The cam joins a toggle link to a slider in locking pliers, and triggers the slider's lock at a set angle. Datum: its pivot D on the slider, x rearward along the slider's rod, y toward the rod.

- D: 5.9 mm pin across a slot 4.4 mm wide in the slider.
- E: 5.4 mm pin in the link's fork, also slotted 4.4 mm, 14.7 mm ahead of D.
- When line E–D is still 8° off the rod, with E farther from the rod than D, the cam must touch a plate whose face stands 5.7 mm behind D at y = 3. It must push on as the angle closes to zero, with 6.5 kN.
- A 5 mm adjusting screw in the link runs parallel to the link's line, 12.6 mm below E. Its flat tip, 7.1 mm behind E, must hold the cam folded about 22° from the link's line.
- The joint may fold no more than 10° off the screw; the fork's slot ends 5.7 mm ahead of E.
- Oily and dusty.
- 100,000 a year.

Everything happens in one plane inside 4.4 mm slots, so a flat 4 mm plate does it, with 0.2 mm of play a side. It is blanked from 42CrMo4, its two holes are reamed, the lobe is milled from those holes as datum, and the plate is hardened. Milling matters because the lobe's place sets the angle at which the lock bites.

The lobe is an arc of 8 mm radius, with its centre off the pivot. It touches the plate at 8° and gains about 0.4 mm more by the time the cam lies along the rod. The line contact is 0.418 × √(6500 × 206,000 / (4 × 8)) = 2.7 GPa, so wear is to be tested.

A tail with a round end of 3.2 mm radius rests on the screw's tip and slides over it as the setting changes. Ahead of E, a square nose meets the end of the fork's slot after 6°, so the joint can't fold the wrong way.

CAD program (OpenSCAD, mm):

```openscad
// Cam.

$fn = 96;

rod_d = 8;
rod_y = -9;
lock_land = 1.3;
lock_hole = 8.03;
lock_cock = (lock_hole - rod_d) / lock_land * 180 / PI;
cam_pivot = [51.8, -21];
slider_t = 16;
bore_y = rod_y - cam_pivot[1];
pocket_x = [5.5, 22];
ridge_drop = 1.8;
ridge_y = bore_y - ridge_drop;
cam_t = 4;
cam_arm = 14.7;
cam_r = 7.4;
lobe_r = 8;
throw = 3;
bite_angle = 8;
lobe_x = pocket_x[0] + (ridge_y - throw) * tan(lock_cock) - lobe_r;
lobe_at = [
    lobe_x * cos(bite_angle) + throw * sin(bite_angle),
    throw * cos(bite_angle) - lobe_x * sin(bite_angle)
];
tail_at = [-0.5, -7.8];
tail_r = 3.2;
// x, y and, where the corner is rounded, its radius
cam_corners = [
    [-15, 6.2, 10],
    [-21.6, 3.2, 0.8],
    [-17.6, -6.8, 4.5],
    [-3.7, -3.6, 1.5],
    [tail_at[0] - tail_r, tail_at[1]],
    [tail_at[0] + tail_r, tail_at[1]],
    [5.2, -0.4],
    [0, cam_r]
];
fork_t = 10;
cam_rivet = [6, slider_t, 9, 1.2];
link_rivet = [5.5, fork_t, 8, 1.2];

function xy(c) = [c[0], c[1]];
function unit(v) = v / norm(v);

// Points of the arc of radius r that rounds corner b between a and c
function fillet(a, b, c, r) =
    let (
        u = unit(a - b),
        v = unit(c - b),
        half = acos(u * v) / 2,
        centre = b + unit(u + v) * r / sin(half),
        from = b + u * r / tan(half) - centre,
        start = atan2(from[1], from[0]),
        turn = sign(cross(b - a, c - b)) * (180 - 2 * half),
        steps = ceil($fn * abs(turn) / 360)
    )
    [for (i = [0 : steps])
        centre + r * [cos(start + turn * i / steps), sin(start + turn * i / steps)]];

module outline(corners) {
    n = len(corners);
    polygon([
        for (i = [0 : n - 1])
            let (
                c = corners[i],
                before = xy(corners[(i + n - 1) % n]),
                after = xy(corners[(i + 1) % n])
            )
            each (len(c) > 2 ? fillet(before, xy(c), after, c[2]) : [c])
    ]);
}

module lobe() {
    difference() {
        intersection() {
            translate(lobe_at) circle(r = lobe_r);
            circle(r = cam_r);
        }
        translate([-2 * cam_r, -2 * cam_r]) square(2 * cam_r);
    }
}

module tail() {
    translate(tail_at) circle(r = tail_r);
}

module cam() {
    linear_extrude(height = cam_t, center = true)
        difference() {
            union() {
                outline(cam_corners);
                lobe();
                tail();
            }
            circle(d = cam_rivet[0]);
            translate([-cam_arm, 0]) circle(d = link_rivet[0]);
        }
}

cam();
```
